This front panel closes a table-top machine's base and carries its controls, in an office, under finger pressure only. Measured from the middle of the front at the floor's upper face, it fits between side walls 457 mm apart, which bend up from the floor with an inside radius of 1.5 mm and whose edges rise 64.5 mm and then lean back at 32° to the deck's underside at 89.5 mm; 18 mm rims turn inward there, floor screws (M3) stand at x = 0 and ±200, 13 mm back, deck screws (M3) at x = ±163, 55 mm back, and an M5 screw head hangs under the deck at x = 29, 56 mm back. On a line 25 mm up the slope it takes a 19 mm button at x = −207, a display with a 59 × 17 mm view at x = 129 (holes on 75 × 31), four keys with 5 mm stems round x = 189 on 18.5 × 15.5, their circuit board (holes at x = 189, 15 mm above and below the line, and at x = 204.5 on it), and a 143 × 41 mm bezel held by M3 screws at x = 78 and 168; 200 a year.

One folded sheet can be front, sloping panel and both fixing flanges. I use 1.5 mm steel, cut by laser, bent and powder coated.

The lower flange lies on the floor and the upper one under the deck. Pressed-in M3 nuts in both take screws from outside, so nobody has to reach behind the panel. The sheet is 456 mm wide, 0.5 mm short of each wall. Powder on the sheet's edge and on the wall, about 0.08 mm each, leaves 0.34 mm of that for walls that are folded a little out of place. A gap of 0.2 mm would keep only 0.04 mm; folded walls vary by more, and the panel could jam. The upper flange is cut back at both ends to pass the 18 mm rims. A slot 11 mm wide, open to the rear, lets the panel slide past the hanging M5 head.

Display and key board stand on seven pressed-in standoffs, so no screw shows between the controls. The display opening is 62 × 23 mm, larger than the view, and the bezel hides its edge. The keys pass only their stems, through 6 mm holes, which keeps the sheet nearly whole under the fingers.

The model, in build123d:

```python
"""Fascia. The middle of the front at the floor's upper face is at (6, -236, 9.5) here, so each x is 6 more than in the brief; y runs to the rear and z up."""

import math
from build123d import *

EAST = (1, 0, 0)
CUT = Mode.SUBTRACT


def polar(radius, azimuth, about=(0, 0)):
    return about[0] + radius * math.cos(math.radians(azimuth)), about[1] + radius * math.sin(math.radians(azimuth))


def grid(us, vs):
    return [(u, v) for u in us for v in vs]


def pair(half, middle=0):
    return middle - half, middle + half


CLINCH_HOLE = {3: 4.2, 4: 5.4}
STANDOFF_D = 4.2
LEFT = -224
RIGHT = 236
FRONT = -236
MIDDLE = (LEFT + RIGHT) / 2
FOOT_H = 8
PAN_T = 1.5
DECK_T = 2
DECK_Z = 101
FLOOR, RIM = FOOT_H + PAN_T, DECK_Z - DECK_T
CREASE, SLOPE = 74, 32
SLOPE_TOP = FRONT + (RIM - CREASE) / math.tan(math.radians(SLOPE))
DECK_FRONT = -193
RETURN = 18
FRONT_SCREWS = grid(pair(163, MIDDLE), [-181])
FASCIA_SCREWS = grid((*pair(200, MIDDLE), MIDDLE), [FRONT + 13])
PANEL = Plane((0, FRONT, CREASE), EAST, (0, -math.sin(math.radians(SLOPE)), math.cos(math.radians(SLOPE)))).location * Pos(0, 25, 0)
BUTTON_X, BUTTON_D = -201, 19
LCD_X = 135
LCD_VIEW = (59, 17)
LCD_HOLES = grid(pair(37.5, LCD_X), pair(15.5))  # 16 x 2 module
BEZEL_SCREWS = [(84, 0), (174, 0)]
KEY_X = 195
KEYS = grid(pair(9.25, KEY_X), pair(7.75))
KEY_HOLES = [(0, -15), (0, 15), (15.5, 0)]
BIN_FIRST = 255
BIN_STEP = 52
AZIMUTHS = [BIN_FIRST + k * BIN_STEP for k in range(4)]
POSTS = [polar(183, a + BIN_STEP / 2) for a in AZIMUTHS[:3]] + [polar(93, a) for a in AZIMUTHS[1:3]] + [polar(141, a) for a in (AZIMUTHS[0] - 24, AZIMUTHS[3] + 24)]


def plane_x(x):
    return Plane.YZ.offset(x)


def plane_y(y):
    return Plane.XZ.offset(-y)


def plane_z(z):
    return Plane.XY.offset(z)


def block(xs, ys, zs, mode=Mode.ADD):
    with Locations((min(xs), min(ys), min(zs))):
        Box(*(max(s) - min(s) for s in (xs, ys, zs)), align=Align.MIN, mode=mode)


def rounds(plane, spots, d, length, mode=Mode.ADD):
    """Round bosses that rise from the plane, or sink behind it."""
    with Locations(*[plane.location * Pos(u, v, length / 2) for u, v in spots]):
        Cylinder(d / 2, abs(length), mode=mode)


def holes(plane, spots, d, depth=None):
    """Holes from the plane; without a depth they pierce a sheet that lies on either side of it."""
    rounds(plane if depth else plane.offset(-2.5), spots, d, depth or 5, CUT)


def folded(line, t):
    """The section of a sheet that lies to the left of the line, with an inside radius of its thickness."""
    points = [Vector(*p) for p in line]
    left = [Vector(a.Y - b.Y, b.X - a.X).normalized() for a, b in zip(points, points[1:])]
    other = [p + (m + n) * (t / (1 + m.dot(n))) for p, m, n in zip(points, left[:1] + left, left + left[-1:])]
    with BuildSketch() as section:
        Polygon(*points, *other[::-1], align=None)
        for k in range(1, len(points) - 1):
            outer, inner = (points[k], other[k])[::1 if left[k - 1].cross(left[k]).Z > 0 else -1]
            fillet(section.vertices().sort_by_distance(outer)[0], 2 * t)
            fillet(section.vertices().sort_by_distance(inner)[0], t)
    return section.sketch


def fold(axis, line, t, span):
    """A folded strip that runs along the axis; the line is in the two other coordinates."""
    plane = {"x": plane_x(min(span)), "y": plane_y(max(span)), "z": plane_z(min(span))}[axis]
    extrude(plane * folded(line, t), amount=max(span) - min(span), dir=plane.z_dir)


def window(plane, spots, size, radius):
    with BuildSketch(plane) as sketch:
        with Locations(*spots):
            RectangleRounded(*size, radius)
    extrude(sketch.sketch, amount=2.5, both=True, mode=CUT)


with BuildPart() as part:
    fold("x", [(DECK_FRONT + 22, RIM), (SLOPE_TOP, RIM), (FRONT, CREASE), (FRONT, FLOOR), (FRONT + 22, FLOOR)], PAN_T, (LEFT + PAN_T + 0.5, RIGHT - PAN_T - 0.5))  # room for powder and for the walls' folds
    top_bend = 2 * PAN_T * math.tan(math.radians(SLOPE / 2))
    for edge, way in ((LEFT, 1), (RIGHT, -1)):
        block((edge, edge + way * 3.5), (FRONT, FRONT + 22), (FLOOR, FLOOR + 2 * PAN_T), CUT)
        with Locations(Pos(edge, SLOPE_TOP, RIM) * Rot(SLOPE, 0, 0) * Pos(0, -top_bend, 0)):
            Box(2 * (RETURN + 2), 40, 40, align=(Align.CENTER, Align.MIN, Align.CENTER), mode=CUT)
    holes(plane_z(FLOOR), FASCIA_SCREWS, CLINCH_HOLE[3])
    holes(plane_z(RIM), FRONT_SCREWS, CLINCH_HOLE[3])
    window(plane_z(RIM), [(POSTS[0][0], POSTS[0][1] + 5)], (11, 21), 5)  # slides past a screw's head
    panel = Plane(PANEL)
    holes(panel, [(BUTTON_X, 0)], BUTTON_D + 0.2)
    holes(panel, BEZEL_SCREWS, CLINCH_HOLE[3])
    holes(panel, LCD_HOLES + [(KEY_X + x, y) for x, y in KEY_HOLES], STANDOFF_D)
    holes(panel, KEYS, 6)
    window(panel, [(LCD_X, 0)], (LCD_VIEW[0] + 3, LCD_VIEW[1] + 6), 1)

result = part.part
```
